Between the shin frame of a prosthetic knee and the pyramid dome below it, one piece carries the whole leg load and turns it into strain. Datum: leg axis; z from the knee axis, x backward.
- Frame socket: bore 36 mm from z = -165 to a seat at -182, then bore 42 mm down to -194.
- Two ribs in the socket, 7 mm wide, from y = ±12.5 outward, reach down to z = -171.5. Fillets of 3.2 mm radius join them to the bore.
- Frame holes: M2.5 screws from both sides at x = ±7.5, z = -169; 5 mm dowels along x at z = -177.5.
- Dome: seat at z = -203.5, recess 34.05 mm, four M5 threads at (±6.3, ±6.3); bolt heads 8.5 mm, inside.
- A damper's foot swings inside 26 mm diameter down to z = -170.
- Load: 1,226 N, with 100 N m fore and aft, and 35 N m of twist about the leg axis.
- Gauges 5 × 6 mm, front and rear: 500 to 1,000 microstrain.
- 1,500 a year.

The piece is a cup: its rim fills the frame's socket, its floor bolts to the dome, and its wall between them is the spring. I turn it from 7075, which strains three times as much as steel at the same stress.

The bore is 28 mm, since the four bolt heads need a circle of 26.3 mm. A flange 40 mm across and 2.5 mm thick takes the thrust on the seat. Below it the waist is 34 mm, which leaves 4 mm for gauges and lead inside the skirt.

Two side windows, 14 × 7 mm, leave a front and a rear pillar. Their section modulus is about 1,900 mm³, so 100 N m gives 52 MPa, or some 730 microstrain. Each pillar has a flat at 16.3 mm for its gauge.

Two notches in the rim clear the ribs by 0.3 mm. The floor is 5 mm thick. The dowel holes are reamed, because the dowels take the leg's twist.

CAD program (CadQuery, mm):

```python
"""Load cell. Two windows leave a front and a rear pillar, each with a flat for its gauge. Two notches in its rim clear the frame's ribs."""

import cadquery as cq

CLEAR = {2.5: 2.9, 3: 3.4, 5: 5.5, 6: 6.6, 10: 11}  # clearance holes for metric screws, by thread diameter
CORNER_R = 3.2
FORK_HALF = 12.5
PIVOT_RIB_HALF, PIVOT_RIB_LOW, PIVOT_RIB_PLAY = 3.5, -171.5, 0.3  # the frame's ribs in the socket: half their width, their lower end, and the play round them
SOCKET_D = 36
SOCKET_SEAT = -182
CELL_SCREW = 2.5
CELL_SCREW_X = 7.5
CELL_SCREW_Z = -169
CELL_DOWEL_D = 5
CELL_DOWEL_Z = -177.5
CELL_TOP, CELL_BORE, CELL_FLANGE_D, CELL_FLANGE, CELL_WAIST, CELL_FLOOR, CELL_BOTTOM = -165.7, 28, 40, 2.5, 34, -198.5, -203.5
CELL_WINDOW, CELL_WINDOW_Z, CELL_FLAT = (14, 7), -189.5, 16.3
CELL_BOLTS, CELL_BOLT = [(x, y) for x in (-6.3, 6.3) for y in (-6.3, 6.3)], 5

FAR = 60  # clear of the knee on every side


def pivot_ribs(z, height, play=0):
    """The socket's outline round the frame's two ribs; with play, the outline that the load cell's rim keeps within."""
    ribs = (
        cq.Workplane("XY", origin=(0, 0, z))
        .pushPoints([(0, side * (FORK_HALF + SOCKET_D / 2)) for side in (-1, 1)])
        .rect(2 * (PIVOT_RIB_HALF + play), SOCKET_D + 2 * play)
        .extrude(height)
    )
    return (
        cq.Workplane("XY", origin=(0, 0, z))
        .circle(SOCKET_D / 2)
        .extrude(height)
        .cut(ribs)
        .edges("|Z")
        .filter(lambda e: abs(e.Center().y) > FORK_HALF + 1)
        .fillet(CORNER_R + play)
    )


def load_cell_blank():
    waist, flange, rim, bore = CELL_WAIST / 2, CELL_FLANGE_D / 2, SOCKET_D / 2 - 0.02, CELL_BORE / 2
    return (
        cq.Workplane("XZ")
        .polyline([
            (0, CELL_BOTTOM),
            (waist - 0.4, CELL_BOTTOM),
            (waist, CELL_BOTTOM + 0.4),
            (waist, SOCKET_SEAT - CELL_FLANGE),
            (flange, SOCKET_SEAT - CELL_FLANGE),
            (flange, SOCKET_SEAT),
            (rim, SOCKET_SEAT),
            (rim, CELL_TOP - 0.6),
            (rim - 0.6, CELL_TOP),
            (bore, CELL_TOP),
            (bore, CELL_FLOOR),
            (0, CELL_FLOOR),
        ])
        .close()
        .revolve(360, (0, 0, 0), (0, 1, 0))
    )


def cell_window():
    wide, high = CELL_WINDOW
    return cq.Workplane("XY", origin=(0, 0, CELL_WINDOW_Z)).box(wide, 2 * FAR, high).edges("|Y").fillet(3.2)


z, notch = CELL_WINDOW_Z, PIVOT_RIB_LOW - PIVOT_RIB_PLAY
notches = (
    cq.Workplane("XY", origin=(0, 0, notch))
    .circle(SOCKET_D)
    .extrude(CELL_TOP - notch)
    .cut(pivot_ribs(notch, CELL_TOP - notch, PIVOT_RIB_PLAY))
)
flats = (
    cq.Workplane("XY", origin=(0, 0, z))
    .pushPoints([(side * (CELL_FLAT + FAR / 2), 0) for side in (-1, 1)])
    .box(FAR, 2 * FAR, 8)
)
screws = (
    cq.Workplane("XZ", origin=(0, 0, CELL_SCREW_Z))
    .pushPoints([(-CELL_SCREW_X, 0), (CELL_SCREW_X, 0)])
    .circle(CELL_SCREW / 2)
    .extrude(FAR, both=True)  # tapped through
)
dowel = cq.Workplane("YZ", origin=(0, 0, CELL_DOWEL_Z)).circle(CELL_DOWEL_D / 2).extrude(FAR, both=True)
bolts = (
    cq.Workplane("XY", origin=(0, 0, CELL_BOTTOM))
    .pushPoints(CELL_BOLTS)
    .circle(CLEAR[CELL_BOLT] / 2)
    .extrude(CELL_FLOOR - CELL_BOTTOM)
)

result = (
    load_cell_blank()
    .cut(notches)
    .cut(cell_window())
    .cut(flats)
    .cut(screws)
    .cut(dowel)
    .cut(bolts)
)
```
